Each control surface of a small aeroplane is moved by a pushrod, and this part is the lever between them. One design should serve two ailerons, an elevator and a rudder, 120 a year.

Seen with the surface's face at z = 0 and the hinge line at y = 0, y pointing aft:

- The rod's ball is fixed beside the lever by an M2 screw. The screw's axis is at y = 0, 16 mm off the face, so that throws are equal both ways.
- The ball's centre stands 3.5 mm off the lever's side.
- The surface is foam, with two blind holes, 3.2 mm wide and 4 mm deep, at y = 8 and 18.
- Hinge notches reach to y = 2.5. The shortest surface ends at y = 29.
- The rod pushes and pulls with up to 18 N.
- Foam and glue should see no more than 0.5 MPa.

The foam is the weak partner, so the foot comes first. The rod's 18 N acts 16 mm off the face and tilts the foot with 288 N·mm. A foot 16 mm wide and 23 mm long keeps the glue's edge stress to 288 / (16 × 23² / 6) = 0.2 MPa. It runs from y = 4 to 27, behind the hinge notches and ahead of the shortest trailing edge. Two 3 mm pegs, 3.5 mm long, locate it. The glue under the foot takes the shear, at 18 / (16 × 23) = 0.05 MPa; the pegs alone would press on the foam with 18 / (2 × 3 × 3.5) = 0.86 MPa, which is too much.

The blade is 1.5 mm thick and leans forward from the foot to bring its eye under the hinge line. At its root it is 20 mm long, so bending there is only about 3 MPa. The highest stress is beside the eye, where the blade is about 8 mm wide. The ball's centre stands 4.25 mm from the blade's middle, so the rod also turns the blade sideways with 18 × 4.25 = 77 N·mm. As the blade leans by about 40°, this is 49 N·mm of sideways bending and 59 N·mm of twist, or 16 and 10 MPa. Together they make √(16² + 3 × 10²) = 24 MPa, about half of what PA12 bears. The eye has a 2.2 mm hole in a 7 mm round end.

Foot, blade and pegs point in three directions, which powder printing in PA12 makes in one piece. The part is symmetrical about its blade, so the ball can go on either side.

CAD program (FreeCAD, mm):

```python
"""Horn."""

import FreeCAD as App
import Part
from FreeCAD import Vector

M2_HOLE = 2.2
HORN_HEIGHT, HORN_THICK, HORN_FOOT, HORN_PEGS, HORN_PEG = 16, 1.5, (8, 4, 27, 1.2), (8, 18), (3, 3.5)

X = Vector(1, 0, 0)

half, front, back, thick = HORN_FOOT
foot = Part.makeBox(2 * half, back - front, thick, Vector(-half, front, -thick))
foot = foot.makeFillet(2, [e for e in foot.Edges if abs(e.CenterOfMass.z + thick / 2) < 0.01])

side = -HORN_THICK / 2
outline = [(front + 1, 0), (-3, 1.5 - HORN_HEIGHT), (2, -2.5 - HORN_HEIGHT), (back - 2, 0)]
points = [Vector(side, y, z) for y, z in outline]
arm = Part.Face(Part.makePolygon(points + points[:1])).extrude(X * HORN_THICK)
pivot = Vector(side, 0, -HORN_HEIGHT)
boss = Part.makeCylinder(3.5, HORN_THICK, pivot, X)
hole = Part.makeCylinder(M2_HOLE / 2, HORN_THICK, pivot, X)

pegs = [Part.makeCylinder(HORN_PEG[0] / 2, HORN_PEG[1], Vector(0, y, 0)) for y in HORN_PEGS]

horn = foot.multiFuse([arm, boss] + pegs).cut(hole).removeSplitter()
horn = horn.makeChamfer(0.4, [e for e in horn.Edges if e.CenterOfMass.z > HORN_PEG[1] - 0.01])

result = horn
Part.show(result)
```
